- Push-pull rod between a stabiliser bar and the blade holder under it, on a small flying toy.
- Datum: the upper ball's centre. The lower ball's centre is 9.8 mm straight below.
- Both balls are 1.7 mm across, on horizontal stalks that come from the same side. The stalk's neck is 1.1 mm and begins to widen 1.4 mm from the ball's centre.
- The rod swings up to 15° about each ball, once a turn, at up to 3,400 rpm. Forces are small, but lost motion spoils the steadying.
- Pushed on sideways by machine, and must stay on in falls.
- Two million a year.

Play matters more than strength here, so each eye has a round seat of 1.75 mm, only 0.05 mm over its ball. The seat opens to 1.5 mm on both faces. The ball has to stretch that mouth by 0.2 mm to enter, and the same 0.2 mm holds it in.

A closed ring this small would resist that, so each eye has a 0.5 mm slit on one side and springs open. Nylon takes the stretch.

The eyes are 3.1 mm across and 1.4 mm wide, so they stay clear of the widening stalk. A 1.3 mm rod joins them, with tapered webs where it meets each eye.

The slits also serve the mould: the seats form on ball-ended pins, and the eyes spring off them on ejection, with no slide.

CAD program (OpenSCAD, mm):

```openscad
// Link. Hangs from the origin; each eye snaps over a ball.

$fn = 96;
eps = 0.01;

SNUG = 0.05;  // play of the ball in its seat, on the diameter; it is lost motion
STUD_D = 1.7;
LINK_L = 9.8;
LINK_D = 1.3;
EYE_D = 3.1;
EYE_W = 1.4;
EYE_MOUTH_D = 1.5;
EYE_EDGE = 0.25;
EYE_SLIT = 0.5;  // opens toward +X, and lets the eye spring over its ball

eyes = [[0, 0], [0, -LINK_L]];

module eye() {
    hull() {
        cylinder(d = EYE_D, h = EYE_W - 2 * EYE_EDGE, center = true);
        cylinder(d = EYE_D - 2 * EYE_EDGE, h = EYE_W, center = true);
    }
}

module runout() {
    linear_extrude(height = EYE_W - 2 * EYE_EDGE, center = true)
        polygon([
            [-EYE_D / 2 + 0.3, -0.7],
            [0, -EYE_D - 0.2],
            [EYE_D / 2 - 0.3, -0.7]
        ]);
}

module seat() {
    sphere(d = STUD_D + SNUG);
    cylinder(d = EYE_MOUTH_D, h = EYE_W + 2 * eps, center = true);
    translate([0, -EYE_SLIT / 2, -EYE_W])
        cube([EYE_D, EYE_SLIT, 2 * EYE_W]);
}

difference() {
    union() {
        for (end = eyes)
            translate(end) eye();

        rotate([90, 0, 0])
            cylinder(d = LINK_D, h = LINK_L);

        // the eyes run out into the rod
        for (i = [0, 1])
            translate(eyes[i]) rotate([0, 0, 180 * i]) runout();
    }

    for (end = eyes)
        translate(end) seat();
}
```
